A stirred tank degasses filled resin under vacuum. This part is its cylindrical wall.

Datum: the tank's axis and the top edge of the wall.

- Top: a flange ring of 280.4 mm bore, its upper face level with the datum.
- Middle: a mounting ring of the same bore, 168.7 to 173.4 mm down, from which the whole tank hangs.
- Bottom: a cone whose rim is 280 mm outside, meeting the wall 350 mm down.
- Side: a filling port of 27 mm diameter, pointing outward, centred 30.5 mm down.
- Full vacuum inside, 0.1 MPa from outside. Never pressurised.
- Hangs about 30 kg of resin, carries a lid and stirrer of some 15 kg on top, and takes 15 N m of stirring torque.
- A scraper passes 8 mm from the inside, so the wall must be round and smooth.
- Resin, hardener residue and cleaning solvent.
- 120 a year.

Outside pressure is the case that matters, since a thin cylinder buckles long before it yields. I take 304 sheet 1.9 mm thick, which stands resin and solvent and welds cleanly.

For a 280 mm cylinder 350 mm long, the collapse pressure is about 2.42·193 000/0.93·(1.9/280)^2.5/(350/280 - 0.04) = 1.6 MPa, some fifteen times the vacuum. The margin covers a seam and a wall that are never perfectly round. The hoop stress is only 0.1·140/1.9 = 7 MPa.

The shell is a flat blank of about 874 x 350 mm, cut by laser, rolled, and closed with one lengthwise weld, which is polished afterwards. At this volume that needs no tool of its own.

Outside it measures 280 mm, so both rings slip on with 0.2 mm all round for welding. The port's hole is 27.2 mm, centred 30.5 mm below the top edge, and leaves 0.1 mm round the port.

CAD program (build123d, mm):

```python
"""Large tank shell."""

from math import radians, tan
from build123d import *

RIGHT = (1, 0, 0)
BACK = (0, 1, 0)
UP = (0, 0, 1)
DOWN = (0, 0, -1)
CUT = Mode.SUBTRACT
STOUT = 1.9
PLATE_10 = 9.53
TANK_R = (140, 110)
SHELL_H = 350
PORT_DROP = 40
PORT_D = 27


def at(point=(0, 0, 0), z=UP, x=None):
    """The place at point whose own z and x run the ways given."""
    return Location(Plane(point, x or (BACK if abs(Vector(z).X) > 0.99 else RIGHT), z))


def rod(d, length, start=(0, 0, 0), way=UP, mode=Mode.ADD):
    with Locations(at(start, way)):
        Cylinder(d / 2, length, align=(Align.CENTER, Align.CENTER, Align.MIN), mode=mode)


def drill(d, points, depth, face=UP, blind=False):
    """Holes into the face that looks the way given; blind ones end in the drill's point."""
    with Locations(*[at(p, face) for p in points]):
        Cylinder(d / 2, depth, align=(Align.CENTER, Align.CENTER, Align.MAX), mode=CUT)
        if blind:
            with Locations((0, 0, -depth)):
                Cone(0, d / 2, d / 2 / tan(radians(70)), align=(Align.CENTER, Align.CENTER, Align.MAX), mode=CUT)


k = 0

with BuildPart() as shell:
    rod(2 * TANK_R[k], SHELL_H, way=DOWN)
    drill(2 * (TANK_R[k] - STOUT), [(0, 0, 0)], SHELL_H)
    drill(PORT_D + 0.2, [(TANK_R[k], 0, PLATE_10 - PORT_DROP)], 10, RIGHT)

result = shell.part
```
